Side wall of a robot's welded sheet hull; 2 a year. Places are y/z in mm, y rearward from the turret axis, z up from the ground.
- Its outer face is 195 from the hull's middle.
- It closes against the nose, whose profile is −325/369, −440/326, −440/236, −285/130, then a floor at z 130 and a rear wall at y 290.
- The nose's top lip ends at y −298, the rear wall's at y 263.
- A deck frame rests at z 369. Its M6 screws stand 15 in from the outer face, at y −275, −150, 150 and 245, and pull up to 120 N each. Its seal runs 25 in from that face.
- Ø25 bars pass through, sealed, at −408/316, −250/170 and 20/160.
- An M16 cable gland sits at −260/250.
- Rain and mud outside.

The wall follows the profile of nose, floor and rear wall, so it can be welded to them all round. I cut it by laser from 1.5 mm mild steel, which takes the weld and then paint.

The deck needs something to sit on, so the top edge is folded inward into a lip 32 mm wide. That carries the screws 15 mm in and the seal 25 mm in, with 7 mm to spare. Holes of 8.7 mm take pressed-in M6 nuts, as 1.5 mm of sheet is too thin for a thread.

The lip runs from y −296 to 261 and so stops 2 mm short of its neighbours' lips; the gaps are welded shut. All weld on the top face is then ground flush, as the deck frame rests there and its seal crosses the gaps. The bars' holes are 25.1 mm, which leaves a film's room for sealant. That is 0.05 mm all round, and a coat of paint would fill it, so mask these holes before painting.

The part in CadQuery (millimetres):

```python
"""Right side."""

import cadquery as cq

CLINCH = {4: (5.4, 7.9, 2), 5: (6.4, 8.7, 2), 6: (8.7, 11, 4)}  # shank, body, height
EDGE_BREAK = 0.2  # on the cut edges of sheets that a hand meets
BOND = 0.05  # gap all round a bar, for its sealant
HULL_X, HULL_T, HULL_R, HULL_LIP = 195, 1.5, 2, 32
FLOOR_Z = 130
HULL_TOP = 369
REAR_Y = 290
NOSE = [(-325, HULL_TOP), (-440, 326), (-440, 236), (-285, FLOOR_Z)]
FRONT_LIP_Y, REAR_LIP_Y, RELIEF = -298, 263, 2
CROSS_BARS_AT = [(-408, 316), (-250, 170), (20, 160)]
CROSS_BAR_D = 25
GLAND_AT = (-260, 250)
DECK_SCREWS = [(x, y) for x in (-180, 180) for y in (-275, -150, 150, 245)]

front, rear, foot, outer = FRONT_LIP_Y + RELIEF, REAR_LIP_Y - RELIEF, HULL_TOP - 7, HULL_R + HULL_T

# The upright sheet, cut away along its top where the lip folds over
outside = cq.Workplane("YZ", origin=(-HULL_X, 0, 0))
notch = cq.Workplane("XY").box(HULL_T, REAR_LIP_Y - FRONT_LIP_Y, HULL_TOP - foot, centered=False).translate((-HULL_X, FRONT_LIP_Y, foot))
plate = (
    outside.polyline([*NOSE, (REAR_Y, FLOOR_Z), (REAR_Y, HULL_TOP)]).close()
    .extrude(HULL_T)
    .edges("|X").fillet(outer)
    .cut(notch)
)

# The lip and its bend
lip = (
    cq.Workplane("XZ", origin=(0, rear, 0))
    .moveTo(-HULL_X, foot)
    .vLineTo(HULL_TOP - outer)
    .tangentArcPoint((outer, outer))
    .hLineTo(-HULL_X + HULL_LIP)
    .vLine(-HULL_T)
    .hLineTo(-HULL_X + outer)
    .tangentArcPoint((-HULL_R, -HULL_R))
    .vLineTo(foot)
    .close()
    .extrude(rear - front)
)


def cut_edge(edge):
    """Whether an edge is a long one, and not a line where the bend runs into a flat."""
    box, centre = edge.BoundingBox(), edge.Center()
    bend_line = box.ylen > 500 and centre.z > foot and centre.x < -HULL_X + outer + 1
    return edge.Length() > 4 and not bend_line


side = plate.union(lip).edges().filter(cut_edge).chamfer(EDGE_BREAK)

side = (
    side.copyWorkplane(outside)
    .pushPoints(CROSS_BARS_AT).circle(CROSS_BAR_D / 2 + BOND).cutBlind(HULL_T)
    .copyWorkplane(outside)
    .pushPoints([GLAND_AT]).circle(16.3 / 2).cutBlind(HULL_T)
    .copyWorkplane(cq.Workplane("XY", origin=(0, 0, HULL_TOP)))
    .pushPoints([at for at in DECK_SCREWS if at[0] < 0]).circle(CLINCH[6][0] / 2).cutBlind(-HULL_T)
)

result = side
```
